A worn lifting suit carries its 0.9 kg battery behind the lumbar plate. This part holds it and its plug. Datum: centre of the battery's front face; x to the wearer's right, y up, z rearward.

- Battery: 134.4 × 78.4 at z 0, growing 1° a side. Sprung arms above and below, at x 0, 18 wide and growing 3.5° a side, carry barbs at z 26 that reach y ±49.1; the arms' faces lie at ±47.7.
- A 1.2 wide key on the battery's +x end, at y 20, must prevent reversed fitting.
- Lumbar plate at z -38, with 2.9 mm screws at (±55, ±38).
- A 39 high crossmember, centred on y -14, passes through from end to end and, with the blocks behind it, fills z -38 to -4.
- Plug nose 9 × 20 at (-55, 18); its screws 8 to either side in x.
- Three 8 mm cable grommets in the top at x -42, -14 and 14, z -10, fitted with cables in place.
- Flame-retardant; -10 to 40 °C; 200 a year for five years.

The dock needs a close fit all round the battery, two catches and flame resistance, so it is moulded in PC-ABS V0. Five years' output shares the tool, which I keep simple: every opening runs out to an edge or is formed by steel that moves in the draw direction, so no side slides are needed. The cored holes over the four lumbar screws are 3.2 mm wide at the tray's floor, which keeps them 0.05 mm inside its walls; at 3.6 mm they would reach 0.15 mm under the walls and catch there as the tool opens.

A 1.6 mm floor divides a 31 mm deep tray from a 38 mm skirt that stands on the lumbar plate. The tray follows the battery's 1° taper with about 0.45 mm of play a side. A bridge spans each latch arm. Its catch starts at z 26.3, which gives the barb 0.3 mm of play and about 1.2 mm of hold. Steel rising outside the tray's walls forms the catches' undersides.

The skirt's ends are cut away for the crossmember, with 0.5 mm over it. The cable slots open to the skirt's edge, so grommets slide in with their cables. A slot in one end admits the key and narrows from 9 to 2.4 mm.

CAD program (FreeCAD, mm):

```python
"""Battery dock."""

import FreeCAD as App
import Part
from FreeCAD import Vector
import math

PILOT_HOLE, PILOT_DEPTH = 2.3, 10  # for 2.9 mm screws in plastics
WALL, DRAFT = 1.6, 1  # covers
SLOPE = math.tan(math.radians(DRAFT))
ARM_TILT = 15
ARM_Y = 235
ARM_Z = ARM_Y * math.tan(math.radians(ARM_TILT))
BACK_Y = 216
SPINE_T = 3
LUMBAR_Y = BACK_Y - SPINE_T  # rear face of the lumbar plate
CROSS_W = 39
CROSS_T = 10
BLOCK_H = ARM_Y - LUMBAR_Y - CROSS_T
LOOM_Y = 241
GROMMET_D = 8
LOOM_X = (14, -14, 42)  # left hip, right hip, battery
BATTERY_L = 136
BATTERY_H = 80
BATTERY_Y = 251
BATTERY_Z = 77
BATTERY_R = 6
BATTERY_PLUG = (-55, 18)
PLUG_SIZE = (9, 20)
DOCK_SCREWS = [(x, BATTERY_Z + z) for x in (-55, 55) for z in (-38, 38)]


def polar(radius, angle, centre=(0, 0)):
    return centre[0] + radius * math.cos(math.radians(angle)), centre[1] + radius * math.sin(math.radians(angle))


def circle_of(radius, count=6, start=0, centre=(0, 0)):
    return [polar(radius, start + 360 * k / count, centre) for k in range(count)]


def rectangle(length, width, radius, z):
    """A centred rectangle across the z axis, with round corners if it has a radius."""
    x, y = length / 2 - radius, width / 2 - radius
    corners = [(x, y), (-x, y), (-x, -y), (x, -y)]
    if radius == 0:
        return Part.makePolygon([Vector(*p, z) for p in [*corners, corners[0]]])
    arcs = [[Vector(*polar(radius, 90 * k + t, p), z) for t in (0, 45, 90)] for k, p in enumerate(corners)]
    edges = []
    for arc, following in zip(arcs, [*arcs[1:], arcs[0]]):
        edges += [Part.Arc(*arc).toShape(), Part.makeLine(arc[2], following[0])]
    return Part.Wire(edges)


def drafted_block(length, width, radius, root, tip, taper):
    """A block that narrows from root to tip, or widens if the taper is negative."""
    inset = abs(tip - root) * math.tan(math.radians(taper))
    end_radius = radius - inset if radius else 0
    return Part.makeLoft([
        rectangle(length, width, radius, root),
        rectangle(length - 2 * inset, width - 2 * inset, end_radius, tip),
    ], True, True)


def drafted_posts(points, diameter, root, tip):
    length = abs(tip - root)
    way = Vector(0, 0, 1 if tip > root else -1)
    return [Part.makeCone(diameter / 2, diameter / 2 - SLOPE * length, length, Vector(*p, root), way) for p in points]


def link(a, radius_a, b, radius_b):
    """Two circles and the tangents between them."""
    heading = math.degrees(math.atan2(b[1] - a[1], b[0] - a[0]))
    spread = math.degrees(math.acos((radius_a - radius_b) / math.hypot(b[0] - a[0], b[1] - a[1])))
    first = [Vector(*polar(radius_a, heading + t, a), 0) for t in (spread, 180, -spread)]
    second = [Vector(*polar(radius_b, heading + t, b), 0) for t in (-spread, 0, spread)]
    return Part.Face(Part.Wire([
        Part.Arc(*first).toShape(),
        Part.makeLine(first[2], second[0]),
        Part.Arc(*second).toShape(),
        Part.makeLine(second[2], first[0]),
    ]))


DOCK_FRONT = LUMBAR_Y - BATTERY_Y
DOCK_H = 31
DOCK_WALL = 2
LATCH_T = 2
LATCH_GAP = (3.9, 5.7)
BARB_Z = 26
CATCH_Y, CATCH_Z, CHANNEL_W = BATTERY_H / 2 + LATCH_GAP[1] + LATCH_T + 0.2, BARB_Z + 0.3, 24
KEY_Y = 20
KEY_W = 1.2
DOCK_BOSSES = [(x, z - BATTERY_Z) for x, z in DOCK_SCREWS]
PLUG_EARS = circle_of(8, 2, 0, BATTERY_PLUG)
EAR_D = 6.5
EAR_Z = 10.5


def plug_window(z0, z1):
    length, width = PLUG_SIZE[0] + 0.2, PLUG_SIZE[1] + 0.2
    return Part.makeBox(length, width, z1 - z0, Vector(BATTERY_PLUG[0] - length / 2, BATTERY_PLUG[1] - width / 2, z0))


def ear_bosses(piece, ears, side):
    piece = piece.fuse(drafted_posts(ears, EAR_D, side * WALL, side * EAR_Z)).removeSplitter()
    return piece.cut(drafted_posts(ears, PILOT_HOLE + 0.1, side * EAR_Z, side * WALL))


def above_and_below(points, x):
    """A section (y, z) over the battery, and its mirror image under it."""
    return [
        Part.Face(Part.makePolygon([Vector(x, side * y, z) for y, z in [*points, points[0]]]))
        for side in (-1, 1)
    ]


def catch_windows():
    """The steel that rises outside the dock's roof and floor to form the catches."""
    wall, beyond = BATTERY_H / 2 + DOCK_WALL, CATCH_Y + 10
    sections = above_and_below([(wall, 0), (beyond + 3, 0), (beyond, CATCH_Z), (CATCH_Y - 1, CATCH_Z)], -CHANNEL_W)
    block = drafted_block(CHANNEL_W + 1.4, 2 * BATTERY_H, 0, CATCH_Z, 0, -DRAFT)
    return [section.extrude(Vector(2 * CHANNEL_W, 0, 0)).common(block) for section in sections]


def make_battery_dock():
    # a bridge over each latch arm
    piece = drafted_block(CHANNEL_W + 6.5, 2 * (CATCH_Y + 3), 2, 0, DOCK_H, DRAFT)
    for way, height, floor in ((1, DOCK_H, 0), (-1, -DOCK_FRONT, -WALL)):
        piece = piece.fuse(drafted_block(
            BATTERY_L + 2 * DOCK_WALL, BATTERY_H + 2 * DOCK_WALL, BATTERY_R + DOCK_WALL, 0, way * height, DRAFT
        )).removeSplitter()
        piece = piece.cut(drafted_block(
            BATTERY_L - 0.7, BATTERY_H - 0.7, BATTERY_R - 0.4, floor, floor + way * height, -DRAFT
        ))
    piece = piece.cut(drafted_block(CHANNEL_W, 2 * (CATCH_Y - SLOPE * CATCH_Z), 0, 0, DOCK_H, -DRAFT))
    piece = piece.cut(catch_windows())
    piece = piece.fuse(drafted_posts(DOCK_BOSSES, 8, -WALL, DOCK_FRONT)).removeSplitter()
    piece = piece.cut(drafted_posts(DOCK_BOSSES, 3.2, 0, DOCK_FRONT + PILOT_DEPTH + WALL))  # just inside the tray's walls, to draw freely
    piece = piece.cut(drafted_posts(DOCK_BOSSES, PILOT_HOLE + 0.2, DOCK_FRONT, DOCK_FRONT + PILOT_DEPTH))

    # room for the crossmember and the arms' blocks
    y, height = ARM_Z - BATTERY_Z, CROSS_T + 2 * BLOCK_H + 0.5
    root = (CROSS_W + 1.6) / 2
    tip = root - height * math.tan(math.radians(2 * DRAFT))
    points = [
        Vector(-BATTERY_L, y - root, DOCK_FRONT),
        Vector(-BATTERY_L, y + root, DOCK_FRONT),
        Vector(-BATTERY_L, y + tip, DOCK_FRONT + height),
        Vector(-BATTERY_L, y - tip, DOCK_FRONT + height),
    ]
    room = Part.Face(Part.makePolygon([*points, points[0]]))
    piece = piece.cut(room.extrude(Vector(2 * BATTERY_L, 0, 0)))

    # the way of the battery's key
    across = App.Placement(Vector(0, 0, 0), App.Rotation(Vector(1, 1, 1), 120))
    key = link((KEY_Y, 2), KEY_W, (KEY_Y, DOCK_H), 4.5).transformed(across.toMatrix())
    piece = piece.cut(key.extrude(Vector(BATTERY_L, 0, 0)))

    upright = App.Placement(Vector(0, BATTERY_H / 2 - 2 * DOCK_WALL, 0), App.Rotation(Vector(1, 0, 0), 90))
    for x in LOOM_X:
        slot = link((-x, DOCK_FRONT), GROMMET_D / 2 + 0.5, (-x, LOOM_Y - BATTERY_Y), GROMMET_D / 2)
        piece = piece.cut(slot.transformed(upright.toMatrix()).extrude(Vector(0, 4 * DOCK_WALL, 0)))

    piece = ear_bosses(piece, PLUG_EARS, -1)
    piece = piece.cut(drafted_posts([(0, 0)], 10, 0, -0.6))  # room for the gate's vestige on the battery
    piece = piece.cut(plug_window(-WALL, 0))
    return piece.removeSplitter()


result = make_battery_dock()
Part.show(result)
```
